In a robot joint's safety brake, a toothed steel star is clamped on the motor shaft by a disc spring. When a pin stops the star, the shaft slips inside it. A part is needed between star and spring, so that the star doesn't rub on the spring.

- Shaft: 48 mm across, with two flats 46 mm apart. The flats start below the star's face.
- Star: 71 mm across between its teeth.
- Spring: 70 mm outside; presses with its outer edge, at up to 1072 N.
- Room along the shaft: 4.2 mm between its collar, under the star, and the nut behind the spring. The star takes 1.5 mm of that and the fitted spring 1.7 mm, which leaves 1 mm.
- Friction about 0.15. The part must turn with the shaft, and move along it as the star wears.
- An 8 mm pin comes down 43 mm from the axis and must pass freely.
- Dry, inside a closed drive, at up to 2525 rpm.
- 900 a year.

The washer takes rubbing on one face and the spring's edge on the other, so it must be hard and flat. I cut it by laser from hard spring steel strip, 1 mm thick, which needs no heat treatment afterwards.

Its hole follows the shaft: 48.3 mm round and 46.2 mm across two flats. The flats make it turn with the shaft, and the play lets it slide after the star as that wears. The torque they carry is small: 0.15 x 1072 N x 35 mm = 5.6 Nm.

The outside is 71 mm. That supports the spring's 70 mm edge fully and matches the star between its teeth, so the star is backed as far out as it is solid. The pin's inner side passes 39 mm from the axis, which leaves it 3.5 mm of room.

The part in CadQuery (millimetres):

```python
"""Arm brake washer. Hard, and keyed on the shaft's flats: the star slips between it and the collar, and neither spring nor nut is rubbed."""

import cadquery as cq

seat, flats = 48, 46  # on the shaft: seat of the brake star, across its flats
spring_d, thickness = 70, 1  # outside of the spring, which is 1 mm less than the washer's; thickness of the washer

bore = (
    cq.Workplane("XY")
    .circle(seat / 2 + 0.15)
    .extrude(thickness)
    .intersect(cq.Workplane("XY").rect(flats + 0.2, 2 * seat).extrude(thickness))
)
washer = cq.Workplane("XY").circle(spring_d / 2 + 0.5).extrude(thickness).cut(bore)

result = washer
```
